- The fixed upright on which a small wind turbine's head turns into the wind. Heights are from the mast joint.
- Foot: stands in a steel flange's 48.2 mm recess, whose floor is at 6 mm and rim at 10 mm, and is joined to it for good.
- Lip seal for a 40 mm shaft, from 51 to 59 mm.
- Two ball bearings 35 x 62 x 14, from 64 to 92 mm. They must slide on by hand and be held from above.
- Top, at 102 mm: takes a plastic carrier with a 10 mm long M24 x 1.5 thread, locked by an M4 set screw from the side at 98 mm.
- Three 4.6 mm leads pass down the middle to a 20 mm gland in the flange.
- Load: 450 N sideways at 146 mm, with 27 N·m of tilting across it.
- Damp air, some rain. 20,000 a year.

Welding to the flange calls for a mild steel, and every working surface is round, so the spindle is turned from 48 mm S235 bar. Seal land and bearing seat are ground. Against the damp, spindle and flange are zinc-plated and black-passivated once they are welded; the sizes below include the zinc.

The outside steps down with its neighbours: 48 mm at the foot, 40 under the seal, 34.975 under the bearings. That last size leaves 0.025 mm, so the bearings go on by hand and no pressing force passes through their balls. They rest on the step at 64 mm, and a circlip groove at 92 mm holds them down.

The bore steps too, 42, 34 and 28 mm, giving the leads room and leaving walls of 3 to 3.5 mm. The weakest section is the undercut at 64 mm. It bears 37 N·m from the side load and 27 across it, 46 together; over a section modulus of 2,280 mm³ that is 20 MPa, far below yield. The top is tapped 13 mm deep for the carrier.

The part in build123d (millimetres):

```python
"""Yaw spindle. Hollow spindle, tapped M24 x 1.5 for the ring carrier and M4 for its set screw. The flange joint is z = 0. Names in _H, and the heights in SPINDLE_BORES, count from the wind rotor's axis, 146 mm above that joint."""

from build123d import *

CHAMFER = 0.5  # on the mouths of bores
RELIEF_W, RELIEF_DEPTH = 2, 0.25  # DIN 509 undercut where a ground seat meets its shoulder
CLIP_LAND = 4
NECK_H = -96
YAW_BEARING = (35, 62, 14)  # 6007-2RZ, whose seals don't rub, so that a breeze turns the head
SPINDLE_PLAY = 0.025  # ISO 286 g6: the spindle slides into the inner rings by hand, so no press load passes the balls
YAW_SHAFT_CLIP = (33, 1.6, 1.5)
YAW_SEAL = (40, 68, 8)  # a light lip without a spring, in a seat to DIN 3760
SEAL_SINK, SEAL_GAP = 1, 5  # below and above the seal, whose lip points down, so that its back holds no water
SEAL_STEP_H = NECK_H + SEAL_SINK + YAW_SEAL[2]
YAW_BEARING_H = SEAL_STEP_H + SEAL_GAP
YAW_SHOULDER_H = YAW_BEARING_H + 2 * YAW_BEARING[2]
FLOOR_H = YAW_SHOULDER_H + CLIP_LAND
CARRIER_SCREW_H, SPINDLE_TOP_H = FLOOR_H + 2, FLOOR_H + 6  # FLOOR_H is the floor inside the turning head; the carrier's set screw lies 2 above it, where a key reaches it once the rubber hood over the bearings is lifted
SPINDLE_D = 48
SPINDLE_SINK = 4
SPINDLE_BORES = [(42, -101), (34, -86), (28, -61)]  # diameter, and the height at which it ends
FINE_PITCH = 1.5
FLANGE_H = -146
YAW_FLANGE_T = 10
SPINDLE_FOOT = YAW_FLANGE_T - SPINDLE_SINK
CARRIER_THREAD = 24
CARRIER_TAP_L = 13
CARRIER_SCREW = (4, 5)
UP = (Align.CENTER, Align.CENTER, Align.MIN)


def outline(corners, plane=Plane.XY):
    """A face through corners (u, v) or (u, v, radius), with the plane's normal."""
    points = [c[:2] for c in corners]
    if sum(a[0] * b[1] - a[1] * b[0] for a, b in zip(points, points[1:] + points[:1])) < 0:
        points.reverse()
    with BuildSketch(mode=Mode.PRIVATE) as sketch:
        Polygon(*points, align=None)
        for u, v, radius in (c for c in corners if len(c) > 2 and c[2]):
            fillet(sketch.vertices().sort_by_distance((u, v, 0))[0], radius)
    return plane * sketch.sketch.face()


def half_section(corners):
    """The (r, z) outline of a round piece."""
    return outline(corners, Plane.XZ)


def to_axis(contour):
    """The (r, z) outline between a turned contour and its axis."""
    return half_section([(0, contour[0][1]), *contour, (0, contour[-1][1])])


def band(one_d, other_d, start, width):
    """The (r, z) outline of a groove or sleeve between two diameters."""
    return half_section([(one_d / 2, start), (other_d / 2, start), (other_d / 2, start + width), (one_d / 2, start + width)])


def spindle_seats():
    """The (r, z) contour of the spindle's bearing seat and seal land, from its top to the full diameter."""
    base, land, seat = SPINDLE_D / 2, YAW_SEAL[0] / 2, (YAW_BEARING[0] - SPINDLE_PLAY) / 2
    neck, bearing, top = (h - FLANGE_H for h in (NECK_H, YAW_BEARING_H, SPINDLE_TOP_H))
    return [(seat - 0.3, top), (seat, top - 0.8), (seat, bearing), (land - 0.5, bearing), (land, bearing - 1.5), (land, neck - 0.5),
            (base - 1, neck - 0.5), (base, neck - 1.5)]


def spindle_well():
    """The (r, z) contour of the two wide bores in the spindle's foot"""
    (wide, low), (narrow, high) = ((d / 2, h - FLANGE_H) for d, h in SPINDLE_BORES[:2])
    return [(wide + CHAMFER, SPINDLE_FOOT), (wide, SPINDLE_FOOT + CHAMFER), (wide, low), (narrow, low), (narrow, high)]


bearing, shoulder, top = (h - FLANGE_H for h in (YAW_BEARING_H, YAW_SHOULDER_H, SPINDLE_TOP_H))
groove, groove_w, _ = YAW_SHAFT_CLIP
with BuildPart() as spindle:
    revolve(to_axis([*spindle_seats(), (SPINDLE_D / 2, SPINDLE_FOOT + CHAMFER), (SPINDLE_D / 2 - CHAMFER, SPINDLE_FOOT)]), Axis.Z)
    revolve(band(YAW_BEARING[0] - 2 * RELIEF_DEPTH, SPINDLE_D, bearing, RELIEF_W), Axis.Z, mode=Mode.SUBTRACT)
    revolve(band(groove, SPINDLE_D, shoulder, groove_w), Axis.Z, mode=Mode.SUBTRACT)
    # Way for the leads
    revolve(to_axis(spindle_well()), Axis.Z, mode=Mode.SUBTRACT)
    Cylinder(SPINDLE_BORES[2][0] / 2, SPINDLE_BORES[2][1] - FLANGE_H, align=UP, mode=Mode.SUBTRACT)
    Cylinder((CARRIER_THREAD - FINE_PITCH) / 2, top, align=UP, mode=Mode.SUBTRACT)
    revolve(band(0, CARRIER_THREAD, top, -CARRIER_TAP_L), Axis.Z, mode=Mode.SUBTRACT)
    with Locations(Plane.XZ), Locations((0, CARRIER_SCREW_H - FLANGE_H)):
        Cylinder(CARRIER_SCREW[0] / 2, SPINDLE_D, align=UP, mode=Mode.SUBTRACT)

result = spindle.part
```
